We need the body of a two-jaw air gripper, 1,000 a year. Datum: centre of its top face; x runs across, depth downward.

- Bracket above: up to 4 mm thick, 10.5 mm hole, two M10 x 1 nuts 3.5 mm thick; or two M4 screws 16 mm apart.
- Air: M5 fittings on top and in front, entering 5 and 5.2 mm; 8 bar.
- Two opposed pistons: axis across at depth 25, 12 mm lip seals travelling out to x = 9.9.
- Two jaws: 8 mm thick, on 3 m6 x 14 dowels at x = ±10, depth 40. Tails reach up to depth 17.5 and stop at x = 12.5 when open; heels stop at x = 3 when shut. Below depth 57.5 the jaws are 12 mm thick.
- Spring: 6 mm, jaw to jaw at depth 48.
- Round 4 mm switch, adjustable across the front, within 16 mm of the piston axis.
- Knock: 80 N sideways, 112 mm down.

Bore, pin holes and stops must agree closely, so I mill the body from 6061-T6 bar, with the shank turned on it. The front port crosses the place where a separate stud would screw in.

The shank is 14 mm long, for the bracket between both nuts. At its rounded 8.7 mm relief the knock gives 9,000 N mm on 63 mm³, or 143 MPa, 0.6 of yield.

A thickness of 15 mm leaves 1.5 mm beside the bore. The bore is cut to 12.03 mm, and hard anodising closes it to 12. Its mouths widen to 12.8 mm, so the seal lips pass the channel edges unhurt.

Slots of 8.2 mm leave cheeks of 3.4 mm to hold the dowels, in masked 2.985 mm holes. The channel floors stop the jaws open and a 6 mm web stops them shut. A 7.5 mm hole in the web guides the spring.

The switch slides in a 4.1 mm round slot with a narrower mouth, beside millimetre marks.

CAD program (FreeCAD, mm):

```python
"""Body."""

import math
import FreeCAD as App
import Part
from FreeCAD import Vector


def tan(degrees):
    return math.tan(math.radians(degrees))


EDGE = 0.3  # broken edges and lead-ins
DRILL_POINT = 140  # carbide drills
COAT = 0.03  # hard anodising on body and jaws; half of it grows outward, so it closes a hole by this much
PIVOT_X, PIVOT_DEPTH = 10, 40
INPUT_ARM = 15  # pivot to piston axis
SPRING_ARM = 8  # pivot to spring axis
BODY_W, BODY_L = 29, 57
BODY_T = 15
NOSE = 2  # chamfer on the front cheek's end and on both corners
LIP_L = 2.3  # the rear cheek runs on behind the claws
LIP_T = 1.1  # 0.4 clear of the claws
MOUNT_PITCH, MOUNT_D, MOUNT_DEPTH = 16, 4.3, 4.7  # for two M4 screws
PIN_HOLE_D = 2.985  # reamed to P7 and masked: 0.008 to 0.024 tight on the m6 dowel
SHANK_D = 10
SHANK_L = 14
SHANK_CHAMFER = 0.7
RELIEF_D, RELIEF_W = 8.7, 2  # fully rounded, since the shank bends most here
PORT_D, PORT_PITCH, PORT_CORE = 5, 0.8, 4.2  # both air ports are M5, as for ISO 16030 fittings
PORT_MOUTH = 5.4
PORT_FULL_THREAD = 6  # barb and plug enter 5 and 5.2
PORT_TAPPED = PORT_FULL_THREAD + 2.5 * PORT_PITCH  # with the tap's lead
PORT_DRILLED = PORT_TAPPED + 2 * PORT_PITCH
AIRWAY_D = 3.5  # from the ports to the middle of the bore
BORE_D = 12  # H8 over its hard anodising, on which the seals run greased
BORE_CUT_D = BORE_D + COAT  # fine bored to Ra 0.4 before the coat
BORE_DEPTH = PIVOT_DEPTH - INPUT_ARM
MOUTH_D, MOUTH_L, MOUTH_ANGLE = 12.8, 2.2, 30  # takes the seal's lip past the channel's edges
SLOT_W, SLOT_R = 8.2, 3.2  # the jaws' slot and its end corners
CHANNEL_FROM, CHANNEL_X = 14.5, 12.5  # the tail's channel; its floor is the opening stop
FORK_FROM, WEB_T = 32.5, 6  # the web between the forks is the closing stop
WEB_HOLE_D = 7.5  # shelters and guides the spring
WEB_HOLE_DEPTH = PIVOT_DEPTH + SPRING_ARM - 0.5  # the spring bows upward as the jaws shut
SENSOR_DEPTH, SENSOR_MOUTH = 11.2, 3.4  # C-slot for a round 4 mm cylinder switch, which reports "shut on nothing"
SENSOR_D, SENSOR_SUNK = 4.1, 1.8
TICKS, TICK_PITCH, TICK_CUT = 14, 1, 0.2  # the switch's scale: ticks to each side of zero, as many true millimetres as fill the face
TICK_SHORT, TICK_LONG = 1.4, 2.2

ORIGIN = Vector(0, 0, 0)
X, Y, Z = Vector(1, 0, 0), Vector(0, 1, 0), Vector(0, 0, 1)


def polygon(*points):
    return Part.Face(Part.makePolygon([Vector(*p) for p in points + points[:1]]))


def arc_profile(start, middle, stop, *points):
    """A face bounded by an arc and by straight lines from its end back to its start."""
    arc = Part.Arc(Vector(*start), Vector(*middle), Vector(*stop)).toShape()
    lines = Part.makePolygon([Vector(*p) for p in (stop,) + points + (start,)])
    return Part.Face(Part.Wire([arc] + lines.Edges))


def port_cutter():
    """An M5 port along -Z: lead-in, thread, core hole and drill point."""
    mouth, major, core = PORT_MOUTH / 2, PORT_D / 2, PORT_CORE / 2
    profile = polygon((0, 0, 0), (mouth, 0, 0), (major, 0, major - mouth), (major, 0, -PORT_TAPPED), (core, 0, -PORT_TAPPED),
                      (core, 0, -PORT_DRILLED), (0, 0, -PORT_DRILLED - core / tan(DRILL_POINT / 2)))
    return profile.revolve(ORIGIN, Z, 360)


def hole_cutter(d, length):
    """A through hole along Z, centred, with a lead-in at both ends."""
    r, half = d / 2, length / 2
    profile = polygon((0, 0, -half), (r + EDGE, 0, -half), (r, 0, EDGE - half), (r, 0, half - EDGE), (r + EDGE, 0, half), (0, 0, half))
    return profile.revolve(ORIGIN, Z, 360)


def slot_outline(x, top, width, r):
    """The jaws' slot across X, with rounded upper corners; it runs out below the body."""
    half, foot = width / 2, top - end
    k = r * (1 - math.sqrt(0.5))
    a, b = Vector(x, -half, foot), Vector(x, -half, top - r)
    c, d = Vector(x, r - half, top), Vector(x, half - r, top)
    e, f = Vector(x, half, top - r), Vector(x, half, foot)
    return Part.Wire([
        Part.LineSegment(a, b).toShape(),
        Part.Arc(b, Vector(x, k - half, top - k), c).toShape(),
        Part.LineSegment(c, d).toShape(),
        Part.Arc(d, Vector(x, half - k, top - k), e).toShape(),
        Part.LineSegment(e, f).toShape(),
        Part.LineSegment(f, a).toShape(),
    ])


def tick_cutter(length):
    """One engraved vee, from the origin along -Y."""
    vee = polygon((-TICK_CUT, 0, 0), (0, 0, -TICK_CUT), (TICK_CUT, 0, 0)).extrude(Vector(0, -length, 0))
    tip = polygon((0, -length, 0), (-TICK_CUT, -length, 0), (0, -length, -TICK_CUT))
    return vee.fuse(tip.revolve(Vector(0, -length, 0), Z, 180))


def tick_ends():
    """X and depth of each tick's lower end."""
    edge = SENSOR_DEPTH + SENSOR_MOUTH / 2
    return [(k * TICK_PITCH, edge + (TICK_SHORT if k % 5 else TICK_LONG)) for k in range(-TICKS, TICKS + 1)]


half_w, half_t, end = BODY_W / 2, BODY_T / 2, BODY_L + LIP_L
corner = NOSE + LIP_L
outline = polygon((-half_w, -half_t, 0), (half_w, -half_t, 0), (half_w, -half_t, corner - end), (half_w - corner, -half_t, -end),
                  (corner - half_w, -half_t, -end), (-half_w, -half_t, corner - end))
body = outline.extrude(Vector(0, BODY_T, 0))
# all edges of the front, rear and top faces
edges = [e for e in body.Edges if abs(abs(e.CenterOfMass.y) - half_t) < 1e-6 or abs(e.CenterOfMass.z) < 1e-6]
body = body.makeChamfer(EDGE, edges)

# nose of the front cheek, and the step to the rear lip
nose = polygon((-half_w, -half_t, NOSE - BODY_L), (-half_w, NOSE - half_t, -BODY_L), (-half_w, half_t - LIP_T, -BODY_L),
               (-half_w, half_t - LIP_T, -end), (-half_w, -half_t, -end))
body = body.cut(nose.extrude(Vector(BODY_W, 0, 0)))

# threaded shank with its relief
r, foot, relief = SHANK_D / 2, (RELIEF_D + RELIEF_W) / 2, RELIEF_W / 2
relief_end = relief + math.sqrt(relief**2 - (foot - r) ** 2)
shank = arc_profile((foot, 0, 0), (foot - relief, 0, relief), (r, 0, relief_end),
                    (r, 0, SHANK_L - SHANK_CHAMFER), (r - SHANK_CHAMFER, 0, SHANK_L), (0, 0, SHANK_L), (0, 0, 0))
body = body.fuse(shank.revolve(ORIGIN, Z, 360)).removeSplitter()

for side in (-1, 1):
    for start, floor in ((CHANNEL_FROM, CHANNEL_X), (FORK_FROM, WEB_T / 2)):  # channel, then fork
        slot = Part.Face(slot_outline(side * half_w, -start, SLOT_W, SLOT_R))
        body = body.cut(slot.extrude(Vector(side * (floor - half_w), 0, 0)))
    # lead-in for the jaw
    outer = slot_outline(side * half_w, EDGE - CHANNEL_FROM, SLOT_W + 2 * EDGE, SLOT_R + EDGE)
    inner = slot_outline(side * (half_w - EDGE), -CHANNEL_FROM, SLOT_W, SLOT_R)
    body = body.cut(Part.makeLoft([outer, inner], True, True))

# cylinder bore with both mouths
r, mouth, x = BORE_CUT_D / 2, MOUTH_D / 2, half_w - MOUTH_L
cone = (mouth - r) / tan(MOUTH_ANGLE)
bore = polygon((-half_w, 0, -BORE_DEPTH), (half_w, 0, -BORE_DEPTH), (half_w, mouth, -BORE_DEPTH), (x, mouth, -BORE_DEPTH),
               (x - cone, r, -BORE_DEPTH), (cone - x, r, -BORE_DEPTH), (-x, mouth, -BORE_DEPTH), (-half_w, mouth, -BORE_DEPTH))
body = body.cut(bore.revolve(Vector(0, 0, -BORE_DEPTH), X, 360))
body = body.cut(hole_cutter(WEB_HOLE_D, WEB_T).rotated(ORIGIN, Y, 90).translated(Vector(0, 0, -WEB_HOLE_DEPTH)))

# air passages
body = body.cut(port_cutter().translated(Vector(0, 0, SHANK_L)))
body = body.cut(Part.makeCylinder(AIRWAY_D / 2, SHANK_L + BORE_DEPTH, Vector(0, 0, -BORE_DEPTH)))
body = body.cut(port_cutter().rotated(ORIGIN, X, 90).translated(Vector(0, -half_t, -MOUNT_DEPTH)))

for side in (-1, 1):
    mount_hole = hole_cutter(MOUNT_D, BODY_T).rotated(ORIGIN, X, 90)
    body = body.cut(mount_hole.translated(Vector(side * MOUNT_PITCH / 2, 0, -MOUNT_DEPTH)))
    pin_hole = hole_cutter(PIN_HOLE_D, BODY_T).rotated(ORIGIN, X, 90)
    body = body.cut(pin_hole.translated(Vector(side * PIVOT_X, 0, -PIVOT_DEPTH)))

# sensor slot
r, mouth, y = SENSOR_D / 2, SENSOR_MOUTH / 2, SENSOR_SUNK - half_t
neck = y - math.sqrt(r**2 - mouth**2)
sensor = arc_profile((-half_w, neck, mouth - SENSOR_DEPTH), (-half_w, y + r, -SENSOR_DEPTH), (-half_w, neck, -mouth - SENSOR_DEPTH),
                     (-half_w, -half_t, -mouth - SENSOR_DEPTH), (-half_w, -half_t, mouth - SENSOR_DEPTH))
body = body.cut(sensor.extrude(Vector(BODY_W, 0, 0)))
for x, depth in tick_ends():
    tick = tick_cutter(depth - SENSOR_DEPTH).rotated(ORIGIN, X, 90)
    body = body.cut(tick.translated(Vector(x, -half_t, -SENSOR_DEPTH)))

result = body.removeSplitter()
Part.show(result)
```
